A sprung track wheel's damper hangs from a bar that stands out from the hull. This part joins the bar to the hull side.

- Datum: the bar's axis where it meets the hull's outer face.
- Bar: 30 mm square steel tube, square to the hull.
- Hull: four M6 threads at 11 mm fore and aft and 30 mm above and below the axis. Their cap screws have 10 mm heads and go in from outside, after the bar is attached.
- Worst load: 3.7 kN from the damper, nearly level along the hull, 90 mm out from its face. Its spring gives 2.2 kN at full stroke, and its damping up to 1.5 kN at 0.7 m/s. A bump rubber also presses over the last 10 mm of the stroke.
- The same part must serve a second position, where 2.75 kN acts vertically, 1.25 kN from the spring and 1.5 kN from damping.
- Mud, stones and hose water.
- 400 a year.

The load bends the joint with 3.6 kN × 90 mm = 324 N m about a vertical axis, across the short 22 mm screw spacing. Prying about the plate's edge, the far screws see about 4.4 kN each, which M6 carries.

The same forces bend the plate where it leaves the bar, 15 mm from the screw line. A plate 44 mm wide and 8 mm thick sees about 190 MPa there, so S355 has a margin of nearly 1.9. At full stroke the damping has died away and the bump rubber presses instead. The plate yields at about 6.8 kN, which leaves 4.6 kN for the rubber; its real force is still to be had from the damper's maker.

The outline is 44 × 80 mm, which leaves 10 to 11 mm from each hole's centre to the edge. The screw heads end 10 mm from the bar, so there is room for a weld all round and for the key. The part is a flat laser-cut blank with four 6.6 mm holes and 5 mm corners. It is symmetrical and fits either position.

The part in build123d (millimetres):

```python
"""Anchor foot."""

from build123d import *

FOOT = (44, 80, 8)
FOOT_HOLES = (22, 60)
CLEAR = {3: 3.4, 4: 4.5, 5: 5.5, 6: 6.6, 8: 9, 10: 11, 12: 12.5, 16: 16.5, 22: 22.5}
HANGING = (Align.CENTER, Align.CENTER, Align.MAX)


def grid(w, h, centre=(0, 0)):
    return [(centre[0] + i * w / 2, centre[1] + j * h / 2) for i in (-1, 1) for j in (-1, 1)]


def holes(d, places, depth=None):
    """Holes that go down from each place, or right through."""
    with Locations(*places):
        Cylinder(d / 2, depth or 2000, align=HANGING if depth else Align.CENTER, mode=Mode.SUBTRACT)


hole = CLEAR[6]
thickness = FOOT[2]

with BuildPart() as part:
    with BuildSketch():
        RectangleRounded(*FOOT[:2], 5)
    extrude(amount=thickness)
    holes(hole, grid(*FOOT_HOLES))

result = part.part
```
